This part joins a draw bolt to a pair of links in a hand-operated clamp on a welding carriage. The datum is the centre of the link pin; the bolt lies in front, on the same line.

- Links: one above and one below, 6.2 mm apart, on a 5 mm pin. Their ends have a radius of 5.5 mm about the pin, and they swing through about 21 degrees.
- Bolt: M6 thread, entering from the front.
- As the clamp opens, this part must push a housing forward with its front face, which lies 17 mm ahead of the pin.
- The frame's surface is 6.3 mm below the bolt's line.
- Pull: about 340 N from a spring, at every closing.
- Outdoors, with dust and no regular oiling. We need 400 a year.

The front needs depth for a thread and the back must fit between links, so the part is a square body with a tongue. I mill it from 303 stainless bar, from both sides; it cuts well and needs no plating that the pin would wear off.

The body is 12 x 12 mm, which leaves 0.3 mm above the frame and gives the front face area to push with. It holds 9 mm of M6 thread.

The tongue is 6 mm thick, with 0.1 mm free on each side. It starts 6 mm ahead of the pin, so the links' 5.5 mm ends always clear the body by 0.5 mm. Across the pin's hole it keeps (12 - 5) x 6 = 42 mm², so 340 N gives only 8 MPa. The rear corners are rounded to 5 mm.

The model, in CadQuery:

```python
"""Rod end."""

import cadquery as cq

PITCH = {2.5: 0.45, 3: 0.5, 4: 0.7, 5: 0.8, 6: 1, 8: 1.25, 12: 1.5}
SLIP = 0.03
BAND_W = 100
BAND_Y = 68
BAND_FRONT = BAND_Y - BAND_W / 2
ROLLER_ROOT = 24
ROLLER_FRONT = BAND_FRONT - ROLLER_ROOT / 2
BARREL_Y = (6, 57)
LATCH_GAP = 1  # between barrel and rod end once the roller bears on the band, so that the spring alone presses it
LEVER_T = 6
LINK_END = 5.5
EYE_Y = 81
PIN_D = 5

EYE_FRONT = ROLLER_FRONT + BARREL_Y[1] + LATCH_GAP - EYE_Y


def tapped(work, d, depth):
    """A blind thread, drilled two pitches deeper."""
    return work.cboreHole(d - PITCH[d], d, depth, depth + 2 * PITCH[d])


half, neck = 6, -LINK_END - 0.5

lever = (
    cq.Workplane("XY", origin=(0, neck, 0))
    .box(2 * half, half - neck, LEVER_T, centered=(True, False, True))
    .edges("|Z and >Y")
    .fillet(5)
)
part = (
    cq.Workplane("XY", origin=(0, EYE_FRONT, 0))
    .box(2 * half, neck - EYE_FRONT, 2 * half, centered=(True, False, True))
    .union(lever)
)
part = tapped(part.copyWorkplane(cq.Workplane("XZ", origin=(0, EYE_FRONT, 0))), 6, 9)
part = part.copyWorkplane(cq.Workplane("XY", origin=(0, 0, half))).hole(PIN_D + SLIP, 2 * half)

result = part
```
